Cables rise through the turning waist of a welding robot, past gears and grease. Design the fixed tube that keeps the two apart.

Heights are from a downward-facing shoulder in the iron base. Above it the base has a 50 mm H7 bore, 15 long; below it a 60 mm recess, 2 deep. The tube goes in from below and has to stay put without screws.

A gear with a 52 mm bore turns round it from 60 to 118. A lip seal for a 50 mm shaft runs on it from 121 to 129, turning up to 170° each way at 177°/s. A plastic ring turns with the seal and begins at 129; do not touch it.

Eight cables need at least 43 mm clear inside, and need it too within a thin plastic mouth, with a 1.5 mm wall, that will later be pressed into the lower end. Quantity: 400 a year.

The seal fixes the outside at 50 mm and the cables want the widest bore, so the wall is what remains: with a 46 mm bore it is 2 mm. Steel carries that wall and gives the lip a smooth track. I turn it from heavy-walled C45 tube, then plunge-grind the seal's track, because the fine spiral that turning leaves would carry grease past the lip.

A 17 mm length above the collar is 50.08 mm in diameter and presses into the base. The rest is 49.96, so it slides through the bore and stands 1 mm clear of the gear. A 55 mm collar, 6 high, meets the shoulder and sets the height.

The top ends at 128, 1 mm below the turning ring, with a 1 mm chamfer that opens the seal's lip as the tube comes up. The lower bore has a 1 mm chamfer to start the plastic mouth.

The part in FreeCAD (millimetres):

```python
"""Guard tube, upright. Z = 0 is the underside of the base; the shoulder from which the brief takes its heights is at Z = 82."""

import FreeCAD as App
import Part
from FreeCAD import Vector

LEAD_IN = 0.5
SPIGOT_PLAY = 0.04  # off the diameter of a spigot
PRESS = 0.02
CENTRE = (0, 0)
SEAL_J1_BORE = 50
DECK_Z = (80, 94)
J1_SEAT_Z = 100
GUARD_BORE, GUARD_COLLAR, GUARD_Z = 46, 55, (76, 210)


def spun(spot, profile):
    """A closed profile of (diameter, h), revolved about the upright axis through spot."""
    u, v = spot
    corners = [Vector(u + d / 2, v, h) for d, h in profile]
    half = Part.Face(Part.makePolygon(corners + corners[:1]))
    return half.revolve(Vector(u, v, 0), Vector(0, 0, 1), 360)


def stepped(start, *steps, edge=(LEAD_IN, LEAD_IN), inner=False):
    """The profile of steps (diameter, end) from start, with a chamfer at each end."""
    profile, sense = [], 1 if inner else -1
    for d, end in steps:
        profile += [(d, start), (d, end)]
        start = end
    (d0, h0), (d1, h1) = profile[0], profile[-1]
    first = [(d0 + 2 * sense * edge[0], h0), (d0, h0 + edge[0])]
    last = [(d1, h1 - edge[1]), (d1 + 2 * sense * edge[1], h1)]
    return first + profile[1:-1] + last


outside = stepped(
    GUARD_Z[0],
    (GUARD_COLLAR, DECK_Z[0] + 2),
    (SEAL_J1_BORE + 4 * PRESS, J1_SEAT_Z - 1),
    (SEAL_J1_BORE - SPIGOT_PLAY, GUARD_Z[1]),
    edge=(LEAD_IN, 1),
)
bore = stepped(GUARD_Z[0], (GUARD_BORE, GUARD_Z[1]), edge=(1, LEAD_IN), inner=True)

tube = spun(CENTRE, outside + bore[::-1])

result = tube
Part.show(result)
```
